Each side of a robot vacuum has one drive wheel, and this is the body that carries its soft tyre, 70 mm across and 18 mm wide. It turns with a knurled steel axle of 3.96 mm, whose head lies against the face toward the robot's middle, 9 mm from the wheel's middle plane. On the outer side a fixed boss of 12.4 mm surrounds the axle. It reaches from the gear case, 10 mm outward of the middle plane, to 4 mm; a bush flange of 12 mm continues to 2 mm. The wheel carries 17 N and drives with up to 0.4 N m. Hair from the floor must not reach the bush. With two per robot, 60,000 are made a year.

At 60,000 a year the wheel is injection moulded in ABS, a stiff base on which a soft tyre can be moulded.

It is a dish: a 2 mm disc at the face under the axle's head, a rim of 31 mm radius about 2 mm thick, and six ribs between. The open side faces the gear case and takes in the fixed boss, which brings the bush close to the tyre's middle.

The hub ends 0.2 mm short of the bush flange and is 10.8 mm long. Its 3.91 mm bore grips the axle. At 0.4 N m the knurl passes 0.4 / 0.00198 = 202 N over 133 mm², only 1.5 MPa.

A second ring stands round the boss with a gap of about 1 mm and covers 4 mm of its length. Hair would have to turn round this ring to get at the bush. The rim's outside is highest in the middle, so both mould halves come off.

CAD program (build123d, mm):

```python
"""Wheel. Its dish runs over the gear case's fixed boss, which holds the bush, and keeps hair out.
z = 0 is the wheel's middle plane, and z points outward, to the gear case."""

from build123d import *

WALL = 2
DRAFT = 1
PRESS = 0.05
WHEEL_W = 18
RIM_R = 31
AXLE_D = 3.96
ADD = Mode.ADD
HERE = Location()


def frame(origin, x_dir, z_dir):
    return Plane(origin, x_dir=x_dir, z_dir=z_dir).location


def rect(x0, x1, y0, y1, r=0):
    with BuildSketch() as outline:
        with Locations(((x0 + x1) / 2, (y0 + y1) / 2)):
            Rectangle(abs(x1 - x0), abs(y1 - y0))
        if r:
            fillet(outline.vertices(), r)
    return outline.sketch


def poly(*points):
    """A closed outline; a third number rounds that corner."""
    flat = [p[:2] for p in points]
    area = sum(a[0] * b[1] - b[0] * a[1] for a, b in zip(flat, flat[1:] + flat[:1]))
    with BuildSketch() as outline:
        Polygon(*(flat if area > 0 else flat[::-1]), align=None)
        for x, y, r in (p for p in points if len(p) > 2):
            fillet(outline.vertices().sort_by_distance((x, y, 0))[0], r)
    return outline.sketch


def drafted(outlines, z0, z1, mode=ADD, draft=DRAFT, at=HERE):
    """Extrudes outlines from z0 to z1; they narrow by the draft on the way."""
    solids = []
    for outline in outlines if isinstance(outlines, list) else [outlines]:
        face = outline.face() if outline.face().normal_at().Z > 0 else -outline.face()
        solid = extrude(face, abs(z1 - z0), taper=draft, mode=Mode.PRIVATE).solid()
        solids.append(at * Pos(0, 0, z0) * (solid if z1 > z0 else solid.mirror(Plane.XY)))
    add(solids, mode=mode)


SIDE_VIEW = frame((0, 0, 0), (1, 0, 0), (0, -1, 0))  # outlines in x and z


def turned(*profile, mode=ADD, at=HERE):
    """Revolves a profile of (radius, z) points."""
    add(at * revolve(SIDE_VIEW * poly(*profile).face(), Axis.Z, mode=Mode.PRIVATE).solid(), mode=mode)


half, bore = WHEEL_W / 2, (AXLE_D - PRESS) / 2
with BuildPart() as wheel:
    turned((bore, -half), (RIM_R - 0.15, -half), (RIM_R, 0), (RIM_R - 0.15, half), (RIM_R - 1.8, half), (RIM_R - 2, WALL - half), (8.9, WALL - half), (8.6, half - 1), (7.2, half - 1),
           (6.9, WALL - half), (4.4, WALL - half), (4.2, 1.8), (bore, 1.8))
    drafted([Rot(0, 0, 60 * k) * rect(8, RIM_R - 1.5, -0.7, 0.7) for k in range(6)], WALL - half, 0)

result = wheel.part
```
